Fixed axle for a track roller on a field robot; 60 a year.

It spans two steel side plates whose inner faces are 120 mm apart. The plates are 6 mm thick, with an 11 mm hole for each axle end, and the axles have to hold them at that distance.

The roller turns on two 6202 bearings (15 × 35 × 11). Seen from the middle, they sit from 34 to 45 mm on each side. Their inner rings may be touched up to 21.4 mm diameter, and must keep about 0.2 mm of end float so that heat can't load them. Plastic spacers with a 15.1 mm bore fill the space between each bearing and its plate. The roller's own bore between the bearings is 22 mm.

On a stone, one roller can carry the whole 1,130 N of its track. At the rear roller the belt also turns up by 29° toward the sprocket, and it can pull with 1,500 N. It works in wet soil, and staff must be able to take it out with hand tools.

The axle does two jobs: it carries the bearings and it keeps the plates apart. It is turned from 303 stainless, which resists wet soil and cuts cleanly.

A collar of 18 mm fills the middle and ends 33.8 mm out, which gives each inner ring its 0.2 mm of float. Outside it the axle is 14.98 mm, so the rings slide on. This diameter ends in a shoulder 60 mm out, which bears on the plate. A 10.8 mm spigot, 4 mm long, centres the axle in the 11 mm hole. It is shorter than the plate is thick, so an M8 screw in the end pulls the plate against the shoulder.

The rear roller has the most to carry: 1,130 N from the stone and 1,500 N × sin 29° = 730 N from the belt, 1,860 N in all. Half the load, 930 N, acts 22.5 mm inside each spigot's middle. That is 20.9 N m, or 63 MPa in the 15 mm section. The M8 threads are 18 mm deep and end 46 mm out, just past the bearing. Their 6.8 mm drill has to run about 6 mm further, so the section under the bearing is partly hollow. That raises the stress to 66 MPa, about a third of the 190 MPa at which 303 may yield.

The part in FreeCAD (millimetres):

```python
"""Roller axle."""

import FreeCAD as App
import Part
from FreeCAD import Vector

INSIDE = 60  # the side plates' inner faces
ROLLER_W = 100
BEARINGS = {"6202": (15, 35, 11, 21.4), "6204": (20, 47, 14, 28.6), "6005": (25, 47, 12, 32)}  # bore, outside, width, inner ring
AXLE_SLIP, END_FLOAT = 0.02, 0.2  # an inner ring slides on its axle, and is so far clear of collar and spacer
BEARING_SINK = 5
AXLE_TAP = 18
SPIGOT = (10.8, 4)


def turned(profile):
    """A body of revolution about z from (radius, z) corners."""
    points = [Vector(r, 0, z) for r, z in profile]
    face = Part.Face(Part.makePolygon(points + points[:1]))
    return face.revolve(Vector(0, 0, 0), Vector(0, 0, 1), 360)


def seat_floor(width, bearing):
    """From the middle of a wheel."""
    return width / 2 - BEARING_SINK - BEARINGS[bearing][2]


def both_ends(half):
    return half + [(r, -z) for r, z in half[::-1]]


def axle_profile():
    """A roller's axle ends in a spigot."""
    half, width, bearing, collar = INSIDE, ROLLER_W, "6202", 18
    shoulder, r = seat_floor(width, bearing) - END_FLOAT, (BEARINGS[bearing][0] - AXLE_SLIP) / 2
    steps = [(r, half), (SPIGOT[0] / 2, half + SPIGOT[1])]
    outline, z = [(collar / 2, shoulder)], shoulder
    for r, end in steps:
        outline += [(r, z), (r, end - 0.5), (r - 0.5, end)]
        z = end
    return [*outline, (0, z)]


profile = axle_profile()
end = profile[-1][1]
axle = turned(both_ends(profile))
for start in (end - AXLE_TAP, -end):
    axle = axle.cut(Part.makeCylinder(8 / 2, AXLE_TAP, Vector(0, 0, start)))

result = axle
Part.show(result)
```
